The shoulder of a robot arm needs a housing that holds its reduction gear and encloses the bevel pair that drives it, whose wheel is 50 mm across. Take the gear's axis and its mounting face as datum: the gear is 142 mm across, with a 56 mm pilot and twelve M5 screws on a 128 circle; the motor's axis crosses the gear's 31 mm behind that face, and its 52 mm neck seats 40 mm to the rear on a 36 mm spigot with four M4 screws on a 43 circle. The housing stands on a turret 76 mm below the axis, on four M6 screws 24 mm to each side and 10 and 27 mm behind the face, with two 5 mm dowels 16.5 to each side at 18.5. It passes on 215 N m steadily and 484 at peak, outdoors and in rain, and 50 are built a year.

All of the torque leaves through the foot. With the screws 48 mm apart, the 484 N m peak pulls each of two with about 484 / 0.048 / 2 = 5 kN, which an M6 of class 12.9 holds with preload to spare.

I mill the housing from one block of 7075-T6, so the gear's seat, the motor's seat and the foot keep their places to each other. A 146 mm drum, 10 thick, backs the gear; at the rear, the channel for the motor's neck leaves 3.5 of that. It steps down to a 72 mm nose round the bevels, with a 55 mm bore that clears the wheel. A leg 60 mm wide runs from drum to foot.

The threads for ten of the gear's screws go right through the drum. The two over the leg are blind. The dowel holes are 5.025 mm, at least 0.013 over an m6 dowel, so the dowels slide in as long as their spacing in the turret and in the housing agrees within 0.013 mm.

The part in build123d (millimetres):

```python
"""Shoulder housing. It carries the shoulder gear and closes round the bevel pair.
The origin lies on the gear's axis, 48 in front of its mounting face, which is at y = -48; behind the face is -y, x runs to the rear and z up."""

import math
from typing import NamedTuple
from build123d import *

X, Y, Z = Vector(1, 0, 0), Vector(0, 1, 0), Vector(0, 0, 1)


def polar(r, angle):
    return r * math.cos(math.radians(angle)), r * math.sin(math.radians(angle))


def circle_of(count, pcd, about=(0, 0)):
    """A bolt circle that straddles its axes."""
    return [(about[0] + u, about[1] + v) for u, v in (polar(pcd / 2, 360 * (k + 0.5) / count) for k in range(count))]


def grid(us, vs):
    return [(u, v) for u in us for v in vs]


PITCH = {2: 0.4, 3: 0.5, 4: 0.7, 5: 0.8, 6: 1, 8: 1.25, 12: 1.5, 16: 1.5, 20: 1.5}
SLIP = 0.05
LEAD_IN = 0.5


class Reducer(NamedTuple):
    """A sealed hollow strain wave unit, type SHG-2UH-LW, with a crossed roller at its output and two ball bearings on its input shaft: z = 0 is the motor's side, the output looks up."""
    size: int
    d: float
    ring: float
    output: float
    length: float
    pilot: float
    shaft: float
    shaft_d: float
    bore: float
    screw: int
    grip: float
    ring_bolts: list
    output_bolts: list


SIZE_32 = Reducer(32, 142, 24, 110, 42, 56, 1, 45, 36, 5, 16, circle_of(12, 128), circle_of(12, 96))
SHOULDER_Z = 476
TURRET_TOP = 400
LEG_X, LEG_Y, LEG_BOLTS = 30, 83, grid((-24, 24), (-58, -75))
LEG_DOWELS = grid((-16.5, 16.5), (-66.5,))
DRUM_R, DRUM_Y, CAP_Y = 73, -48, -106
APEX = 31
POD_FACE = 40
NECK_D = 52
NECK_BOLTS = circle_of(4, 43)


def rect(u0, u1, v0, v1, r=0):
    with BuildSketch() as s, Locations(((u0 + u1) / 2, (v0 + v1) / 2)):
        RectangleRounded(abs(u1 - u0), abs(v1 - v0), r) if r else Rectangle(abs(u1 - u0), abs(v1 - v0))
    return s.sketch


def discs(d, points=((0, 0),)):
    with BuildSketch() as s, Locations(*points):
        Circle(d / 2)
    return s.sketch


def slot(a, b, d):
    with BuildSketch() as s, Locations(((a[0] + b[0]) / 2, (a[1] + b[1]) / 2)):
        SlotCenterToCenter(math.dist(a, b), d, rotation=math.degrees(math.atan2(b[1] - a[1], b[0] - a[0])))
    return s.sketch


def blend(sketch, hollow=0, proud=0):
    """Rounds a sketch's sharp hollow corners, and its sharp proud ones."""
    faces = []
    for face in sketch.faces():
        for radius, is_proud in ((hollow, False), (proud, True)):
            sharp = []
            for corner in face.vertices() if radius else ():
                at = Vector(corner)
                ways = [e.tangent_at(t) * (1 - 2 * t) for e in face.edges() for t in (0, 1) if (e.position_at(t) - at).length < 1e-5]
                if (between := ways[0] + ways[1]).length > 0.02 and face.is_inside(at + between.normalized() * 0.05) == is_proud:
                    sharp.append(corner)
            face = face.fillet_2d(radius, sharp) if sharp else face
        faces.append(face)
    return Sketch(faces)


def pad(sketch, a, b, axis=Z, mode=Mode.ADD):
    """Extrudes from a to b along an axis. Sketches lie in (y, z) for X, (x, z) for Y and (x, y) for Z."""
    plane = Plane.YZ if axis.X else Plane.XZ if axis.Y else Plane.XY
    sketches = sketch if isinstance(sketch, list) else [sketch]
    extrude([Pos(axis * min(a, b)) * (plane * f) for s in sketches for f in s.faces()], abs(b - a), dir=axis, mode=mode)


def cut(sketch, a, b, axis=Z):
    pad(sketch, a, b, axis, Mode.SUBTRACT)


def on_x(x, points):
    return [(x, y, z) for y, z in points]


def on_y(y, points):
    return [(x, y, z) for x, z in points]


def on_z(z, points):
    return [(x, y, z) for x, y in points]


def shifted(points, u, v=0):
    return [(a + u, b + v) for a, b in points]


def facing(at, out):
    """The place at a point whose z looks along out; its x stays the frame's x."""
    return Location(Plane(at, x_dir=Y if abs(out.X) > 0.99 else X - out * out.X, z_dir=out))


def drilled(d, points, out, depth):
    with Locations(*(facing(p, out) for p in points)):
        Cylinder(d / 2, depth, align=(Align.CENTER, Align.CENTER, Align.MAX), mode=Mode.SUBTRACT)


def tapped(d, points, out, engaged):
    """Blind threads, two pitches deeper than the screw goes, and drilled two more."""
    drilled(d, points, out, engaged + 2 * PITCH[d])
    drilled(round(d - PITCH[d], 1), points, out, engaged + 4 * PITCH[d])


def seat(d, at, out, depth):
    """A bore that centres something, with its lead-in."""
    drilled(d, [at], out, depth)
    with Locations(facing(at, out)):
        Cone(d / 2, d / 2 + LEAD_IN, LEAD_IN, align=(Align.CENTER, Align.CENTER, Align.MAX), mode=Mode.SUBTRACT)


def pod_port(y, z, open_to):
    """The channel, pilot and threads for a motor neck that points to the rear."""
    cut(slot((y, z), open_to, NECK_D + 3), POD_FACE, 80, X)
    seat(36, (POD_FACE, y, z), X, 4)
    drilled(30, [(POD_FACE, y, z)], X, 20)
    tapped(4, on_x(POD_FACE, shifted(NECK_BOLTS, y, z)), X, 8)


foot = TURRET_TOP - SHOULDER_Z
leg, nose = rect(-LEG_X, LEG_X, foot, 0), discs(72) + rect(0, POD_FACE, -NECK_D / 2, NECK_D / 2)
web = discs(62) - discs(34) - [Rot(0, 0, 72 * k) * rect(0, 40, -1.5, 1.5) for k in range(5)]
with BuildPart() as p:
    for d, y in ((2 * DRUM_R, -58), (114, -64), (96, -72)):
        pad(blend(discs(d) + leg, 6.5), y, DRUM_Y, Y)
    pad(blend(nose + leg, 6.5), -LEG_Y, DRUM_Y, Y)
    pad(nose, CAP_Y, DRUM_Y, Y)
    rib = blend(discs(71) + slot((0, 0), (45.5, 0), 3), 6.5) & rect(20, 50, -20, 20)  # the cap's ribs run on over the drum
    pad([Rot(0, 0, 72 * k) * rib for k in (1, 2)], -75, -72, Y)
    cut([blend(web, proud=2.2), discs(28) - discs(19)], CAP_Y, CAP_Y + 1.5, Y)
    cut([rect(way * 3, way * 17, foot + 5, -42, 5.5) for way in (-1, 1)], -LEG_Y, -72, Y)
    seat(SIZE_32.pilot + SLIP, (0, DRUM_Y, 0), Y, 3)
    cut(discs(55), CAP_Y + 6, DRUM_Y, Y)
    drilled(5, on_y(DRUM_Y, [q for q in SIZE_32.ring_bolts if q[1] > -60]), Y, 10)
    tapped(5, on_y(DRUM_Y, [q for q in SIZE_32.ring_bolts if q[1] < -60]), Y, 9)
    pod_port(DRUM_Y - APEX, 0, (CAP_Y, 0))
    tapped(6, on_z(foot, LEG_BOLTS), -Z, 12)
    drilled(5 + SLIP / 2, on_z(foot, LEG_DOWELS), -Z, 8.5)  # the dowels are tight in the turret, and slide in here

result = p.part
```
